Two of these pieces, one on each side of a manipulator's arm, take the push of the lift cylinder; that makes 120 a year. The arm is a steel tube, 80 mm high and 50 mm wide with 3 mm walls. The cylinder's rod eye hangs between the pair on a 25 mm pin, whose axis is 106 mm below the tube's axis.

The pin must not turn. Its head lies on the outside of one piece. A 4 mm dowel, parallel to the pin and 18 mm above it, is pressed 5 mm deep into that piece and stands 5 mm out, into a 4.5 mm hole in the head. Full air pressure gives 12.3 kN, shared by both pieces. It acts toward the arm's tip, within 12° of the tube's direction.

The push runs almost along the tube, so each piece is a short cantilever bent in its own plane. At the tube's lower edge, 66 mm above the pin, 6.2 kN gives about 410 N m. The plate is 92 mm wide there and 8 mm thick, so the stress is only 36 MPa. The width is for the tube: it spreads the moment over a long weld on a 3 mm wall. The plate also covers 65 mm of the tube's 80 mm side.

From there it tapers to R 30 round the pin. Pressure in the hole is 6.2 kN / (25 × 8) = 31 MPa.

It is laser cut from S355. Both pieces are welded on first, and their pin holes are then reamed in line, so the pin slides through. The dowel's hole is blind, 5.5 mm deep, and a press fit. Both pieces have it, so there is only one kind to cut.

CAD program (OpenSCAD, mm):

```openscad
// Lug.

$fn = 96;
eps = 0.01;

PIN_D = 25;
LEAD_IN = 0.5;
MAIN_H = 80;
LUG_T = 8;
LUG_W = 92;
LUG_R = 30;
LUG_TOP = 25;
LUG_DROP = 106;  // deep enough for the cylinder's front cap to clear the tube at the bottom of the lift
DOWEL_D = 4;
DOWEL_HOLE = 5.5;
DOWEL_OUT = 5.5;

// A reamed hole with its lead-in, down from z = 0.
module pin_hole(d, depth) {
    translate([0, 0, -depth - eps])
        cylinder(d = d, h = depth + 2 * eps);
    translate([0, 0, -LEAD_IN])
        cylinder(r1 = d / 2, r2 = d / 2 + LEAD_IN + eps, h = LEAD_IN + eps);
}

module lug_profile() {
    top = LUG_DROP + LUG_TOP;
    knee = LUG_DROP - MAIN_H / 2;
    lean = 14;
    steps = 48;
    arc = [for (i = [0:steps])
        let (a = 180 + lean + i * (180 - 2 * lean) / steps)
        LUG_R * [cos(a), sin(a)]];
    polygon(concat(arc, [
        [LUG_W / 2, knee],
        [LUG_W / 2, top],
        [-LUG_W / 2, top],
        [-LUG_W / 2, knee]
    ]));
}

module lug() {
    difference() {
        linear_extrude(LUG_T)
            lug_profile();
        translate([0, 0, LUG_T])
            pin_hole(PIN_D, LUG_T);
        translate([0, PIN_D / 2 + DOWEL_OUT, LUG_T - DOWEL_HOLE])
            cylinder(d = DOWEL_D, h = DOWEL_HOLE + eps);
    }
}

lug();
```
